A servo motor is bolted to its machine by this part, which also carries the front shaft bearing; 12,000 are needed a year. Measured back from the 98 mm square mounting face, it offers a 95 j6 spigot 3 mm forward and four 9 mm holes on a 115 mm circle at 45°, holds a floating 47 × 14 mm bearing at 5.7 to 19.7 mm with a 46.2 mm wave washer squeezed to 2.2 mm before it, and lets a 27 mm ring turn through it, near which nothing fixed may come closer than 1 mm behind the face. Behind it, a tube of 89.9 mm bore starts at 9 mm and must be centred and sealed against splashes, drawn up by four M4 screws at (±42.8, ±25.3) whose tips reach 2.5 mm; winding resin begins at 17.5 mm outside 55 mm diameter and at 21.2 mm inside it, and the loads are 850 N on the bearing and 22 Nm.

Two precise diameters at the back, one at the front and a lot of plain plate between them call for a die casting in A380, turned on both sides. The bearing bore is 47.01 mm, so the outer ring can slide under its washer. 850 N on 47 × 14 mm is only 1.3 MPa, and a hub wall of about 3 mm is enough.

A 3.5 mm web with eight ribs behind it joins the hub to the rim. Pockets 5.5 mm deep in the mounting face keep the 9 mm plate from becoming a thick lump, and leave full metal round the screws: the M4 threads engage over 6.5 mm.

The register is 89.87 mm, 0.03 under the tube's bore, and ends at 14 mm, clear of the resin. Its groove of 87.6 mm squeezes a 1.5 mm O-ring by 0.35 mm. The shaft hole is 27.6 mm, which leaves 0.3 mm round the turning ring.

The part in CadQuery (millimetres):

```python
"""Front flange."""

import math
import cadquery as cq

FRAME, FLANGE_T, FLANGE_R = 98, 9, 10
SPIGOT_D, SPIGOT_H = 95, 3
MOUNT_PCD, MOUNT_D = 115, 9
STOCK, CAST_R = 0.5, 0.8  # left on cast faces that are machined; in cast inside corners
TIE_AT = (42.8, 25.3)
STATOR_D = 90
SHRINK = 0.1
FRONT_BEARING = (20, 47, 14, 28.6)
SEAT_OVER = 0.01  # H6 bearing bore
NOSE_AT = 1
WAVE_AT = 3.5
SHOULDER_D = 27
SHAFT_GAP_D, REGISTER_END, HUB_END, WEB_AT, WEB_END = SHOULDER_D + 0.6, 14, 20.5, 7, 10.5
REGISTER_PLAY = 0.03
O_RING_AT = 11.5
O_GROOVE_W = 2
O_GROOVE_D = 87.6
FLANGE_RIBS, RIB_T, RIB_END = 8, 3, 13.5
FLANGE_POCKET_END = 5.5
FLANGE_POCKETS = [  # cored into a quarter of the mounting face, between spigot, rim and screw bosses
    [(46.6, 13.2, 0.8), (46.6, 21.6, 1), (43.3, 21.6, 1)],
    [(46.6, 29, 1), (46.6, 33.6, 1), (34.8, 33.6, 1), (38.7, 29, 1)],
    [(33.6, 34.8, 1), (33.6, 46.6, 1), (13.2, 46.6, 0.8), (24.2, 42.5, 10)],
]


def polar(r, angle):
    return r * math.cos(math.radians(angle)), r * math.sin(math.radians(angle))


def corners_of(x, y):
    return [(x, y), (-x, y), (-x, -y), (x, -y)]


def rounded(workplane, corners):
    """A closed outline through corners (x, y) or (x, y, radius)."""
    spots = [cq.Vector(c[0], c[1]) for c in corners]
    for k, spot in enumerate(spots):
        r = corners[k][2] if len(corners[k]) > 2 else 0
        back, on = (spots[k - 1] - spot).normalized(), (spots[(k + 1) % len(spots)] - spot).normalized()
        half = back.getAngle(on) / 2
        start = spot + back * (r / math.tan(half)) if r else spot
        workplane = workplane.lineTo(start.x, start.y) if k else workplane.moveTo(start.x, start.y)
        if r:
            middle = spot + (back + on).normalized() * (r / math.sin(half) - r)
            end = spot + on * (r / math.tan(half))
            workplane = workplane.threePointArc((middle.x, middle.y), (end.x, end.y))
    return workplane.close()


def half_section(corners):
    """The outline that is revolved about z, through corners (r, z) or (r, z, radius)."""
    return rounded(cq.Workplane("XZ"), corners)


MOUNT_HOLES = [polar(MOUNT_PCD / 2, 45 + 90 * k) for k in range(4)]
TIE_HOLES = corners_of(*TIE_AT)
REGISTER_R = (STATOR_D - SHRINK - REGISTER_PLAY) / 2
FRONT_SEAT_R = (FRONT_BEARING[1] + SEAT_OVER) / 2
FLANGE_FRONT = [(SPIGOT_D / 2 - 0.5, -SPIGOT_H), (SPIGOT_D / 2, 0.5 - SPIGOT_H), (SPIGOT_D / 2, 0)]
FLANGE_REGISTER = [(REGISTER_R - 0.5, REGISTER_END), (REGISTER_R, REGISTER_END - 0.5), (REGISTER_R, FLANGE_T)]
FLANGE_BORE = [(FRONT_SEAT_R + 0.5, HUB_END), (FRONT_SEAT_R, HUB_END - 0.8), (FRONT_SEAT_R, WAVE_AT), (SHAFT_GAP_D / 2, WAVE_AT), (SHAFT_GAP_D / 2, NOSE_AT - 1.5)]


def at_rib_root(edge):
    """Whether an edge is where a rib meets the web, hub or register."""
    c = edge.Center()
    off_rib = abs(math.degrees(math.atan2(c.y, c.x)) % (360 / FLANGE_RIBS) - 180 / FLANGE_RIBS)
    on_rib = off_rib < 5 and 25 < math.hypot(c.x, c.y) < 43 and WEB_END - 0.1 < c.z < RIB_END + 0.1
    along_top = c.z > RIB_END - 0.1 and edge.Length() > 5
    return on_rib and not along_top


def flange_casting():
    front, back = -SPIGOT_H - STOCK, FLANGE_T + STOCK
    plate = (
        cq.Workplane("YX", origin=(0, 0, back))
        .placeSketch(cq.Sketch().rect(FRAME, FRAME).vertices().fillet(FLANGE_R))
        .extrude(FLANGE_T + 2 * STOCK, taper=1.5)
        .cut(cq.Workplane("XY").circle(STATOR_D / 2).extrude(2 * FLANGE_T, both=True))
    )
    body = half_section([  # web, spigot, register and bearing hub
        (0, NOSE_AT - STOCK), (27, NOSE_AT - STOCK), (27.4, WEB_AT, 1.5), (44.3, WEB_AT, 1.2), (44.8, front), (47.9, front), (48.1, 0), (48.1, back), (45.6, back),
        (45.4, REGISTER_END + STOCK), (41.9, REGISTER_END + STOCK), (41.6, WEB_END, 1), (27.1, WEB_END, 1.5), (26.5, HUB_END + STOCK),
        (23.25, HUB_END + STOCK), (22.55, WAVE_AT + STOCK, 0.8), (0, WAVE_AT + STOCK)]).revolve()
    ribs = (
        cq.Workplane("XY", origin=(0, 0, WEB_END - 1))
        .polarArray(34.2, 180 / FLANGE_RIBS, 360, FLANGE_RIBS)
        .rect(18, RIB_T + 0.3)
        .extrude(RIB_END - WEB_END + 1, taper=3)
    )
    casting = plate.union(body).union(ribs).edges().filter(at_rib_root).fillet(CAST_R)

    pockets = cq.Workplane("XY", origin=(0, 0, -STOCK))
    for pocket in FLANGE_POCKETS:
        pockets = rounded(pockets, pocket)
    pockets = (
        pockets.extrude(FLANGE_POCKET_END + STOCK, taper=3.5)
        .mirror("XZ", union=True)
        .mirror("YZ", union=True)
    )
    return casting.cut(pockets)


flange = (
    flange_casting()
    .cut(half_section([(30, -SPIGOT_H), *FLANGE_FRONT, (FRAME, 0), (FRAME, -10), (30, -10)]).revolve())
    .cut(half_section([(35, REGISTER_END), *FLANGE_REGISTER, (FRAME, FLANGE_T), (FRAME, 30), (35, 30)]).revolve())
    .cut(half_section([(30, HUB_END), *FLANGE_BORE, (0, NOSE_AT - 1.5), (0, 30), (30, 30)]).revolve())
    .cut(cq.Workplane("XY", origin=(0, 0, NOSE_AT)).circle(30).extrude(-SPIGOT_H))
    .cut(
        cq.Workplane("XY", origin=(0, 0, O_RING_AT - O_GROOVE_W / 2))
        .circle(FRAME / 2)
        .circle(O_GROOVE_D / 2)
        .extrude(O_GROOVE_W)
    )
    .copyWorkplane(cq.Workplane("XY", origin=(0, 0, FLANGE_T)))
    .pushPoints(MOUNT_HOLES)
    .hole(MOUNT_D)
    .copyWorkplane(cq.Workplane("XY", origin=(0, 0, FLANGE_T)))
    .pushPoints(TIE_HOLES)
    .hole(4)  # M4
)

result = flange
```
